Please design the hub that joins a rubber tyre to a gearmotor on a small classroom robot. It hangs on the motor shaft alone and must stay on without a screw.

Measure outwards from the gearbox face. The steel shaft is 3 mm in diameter and ends at 9.3. From 1.2 onwards a flat leaves 2.5 across it. A 4 mm bush round the shaft stands 0.7 proud and must not rub.

The tyre has a free bore of 37.4 and wants about 3% stretch. It runs from -0.5 to 7.9. From 6.7 outwards its bore opens to 42.4. It must not walk off outwards. The gearbox, 12 x 10, ends inside the tyre's inner edge.

Worst loads are 16 N radially at 3.7 and 0.05 N m. Nothing limits the room outboard. We need 4,000 a year.

At 4,000 a year, with a D bore, a rim and a flange in one piece, injection moulding in ABS fits. A 42 mm disc, 2 mm thick, closes the outer side and is the tyre's flange. Behind it stands a 38.6 mm rim, 1.2 mm over the tyre's free bore, which gives the 3% stretch.

The boss starts 1.2 mm from the gearbox face, so it clears the bush by 0.5 mm. Its D bore has 0.06 mm of play, and the flat drives. At 0.05 N m the pressure peaks near 17 MPa over the 7.1 mm of length beyond the bore's 0.4 mm lead-in, which ABS carries. Three crush ribs, each biting about 0.1 mm, hold the hub on despite moulding scatter.

Eight ribs, 1.1 mm thick, stiffen the disc, and four carry pads for ejector pins. Eight 4 mm holes pierce the disc between them. Walls have 1° of draft away from the parting at the disc's back, and rib roots have 0.4 mm radii.

The model, in CadQuery:

```python
"""Wheel hub. Moulded ABS: a vented disc that is the tyre's flange, a rim, a boss and eight ribs.

z runs outwards from the rim's open end, which lies at -0.5 from the gearbox face.
"""

import math
import cadquery as cq

HUB_W, DISC_D, DISC_T, DISC_FLAT_D, DISC_EDGE = 9.2, 42, 2, 37, 1.2
RIM_D, RIM_T = 38.6, 1.3
BOSS_D, BOSS_Z = 6.4, 1.7
SPOKES, VENT_D, VENT_CIRCLE = 8, 4, 25
RIB_T, RIB_Z, ROOT_R = 1.1, 4, 0.4
EJECTOR_D, EJECTOR_CIRCLE = 2, 29
DRAFT = 1
BORE_PLAY, LEAD_IN, CRUSH_RAMP = 0.06, 0.4, 1
BORE_GRIP, CRUSH_R, CRUSH_L = 0.2, 0.25, 4  # three crush ribs grip the shaft by twice the moulding's scatter
SHAFT_D = 3
SHAFT_FLAT = 2.5


def d_section(diameter, across):
    return cq.Sketch().circle(diameter / 2).push([(0, across)]).rect(diameter, diameter, mode="s")


def crush_rib(radius, length):
    """A round rib along z, which runs out in a ramp."""
    return (
        cq.Workplane("XZ")
        .polyline([(0, 0), (radius, 0), (radius, length - CRUSH_RAMP), (radius / 5, length), (0, length)])
        .close()
        .revolve(360, (0, 0, 0), (0, 1, 0))
    )


web = HUB_W - DISC_T
slope = math.tan(math.radians(DRAFT))
hub = (
    cq.Workplane("XZ")
    .polyline([
        (0, BOSS_Z), (BOSS_D / 2, BOSS_Z), (BOSS_D / 2 + slope * (web - BOSS_Z), web),
        (RIM_D / 2 - RIM_T - slope * web, web), (RIM_D / 2 - RIM_T, 0), (RIM_D / 2 - LEAD_IN, 0),
        (RIM_D / 2, LEAD_IN), (RIM_D / 2 + slope * web, web), (DISC_D / 2, web),
        (DISC_D / 2 - slope * DISC_EDGE, web + DISC_EDGE), (DISC_FLAT_D / 2, HUB_W), (0, HUB_W),
    ])
    .close()
    .revolve(360, (0, 0, 0), (0, 1, 0))
)

web_plane = cq.Workplane("XY", origin=(0, 0, web))
ribs = (
    web_plane
    .polarArray((BOSS_D + RIM_D - 2 * RIM_T) / 4, 180 / SPOKES, 360, SPOKES)
    .rect((RIM_D - BOSS_D) / 2 - RIM_T + 1, RIB_T)
    .extrude(RIB_Z - web, taper=DRAFT)
)
hub = (
    hub.union(ribs)
    .edges()
    .filter(lambda e: abs(e.Center().z - web) < 1e-4 and e.Length() < math.pi * (DISC_D + RIM_D) / 2)
    .fillet(ROOT_R)
)

# pads for the ejector pins, on every other rib
pads = (
    web_plane
    .polarArray(EJECTOR_CIRCLE / 2, 180 / SPOKES, 360, SPOKES // 2)
    .circle(EJECTOR_D / 2)
    .extrude(RIB_Z - web, taper=DRAFT)
)
vents = (
    web_plane
    .polarArray(VENT_CIRCLE / 2, 0, 360, SPOKES)
    .circle(VENT_D / 2)
    .extrude(DISC_T, taper=-DRAFT)
)
hub = hub.union(pads).cut(vents)

# for the N20's 3 mm D shaft: the flat drives, the ribs hold
bore = (
    cq.Workplane("XY")
    .placeSketch(d_section(SHAFT_D + BORE_PLAY, SHAFT_FLAT + BORE_PLAY))
    .extrude(HUB_W)
)
hub = (
    hub.cut(bore)
    .edges(cq.selectors.BoxSelector(
        (-SHAFT_D, -SHAFT_D, BOSS_Z - 0.1), (SHAFT_D, SHAFT_D, BOSS_Z + 0.1), boundingbox=True))
    .chamfer(LEAD_IN)
)

crush_circle_r = (SHAFT_D - BORE_GRIP) / 2 + CRUSH_R
crush_points = [
    (crush_circle_r * math.cos(math.radians(a)), crush_circle_r * math.sin(math.radians(a))) for a in (210, 330)
]
crush_points.append((0, SHAFT_FLAT - (SHAFT_D + BORE_GRIP) / 2 + CRUSH_R))
rib = crush_rib(CRUSH_R, CRUSH_L).rotate((0, 0, 0), (1, 0, 0), 180)
for x, y in crush_points:
    hub = hub.union(rib.translate((x, y, HUB_W)))

result = hub
```
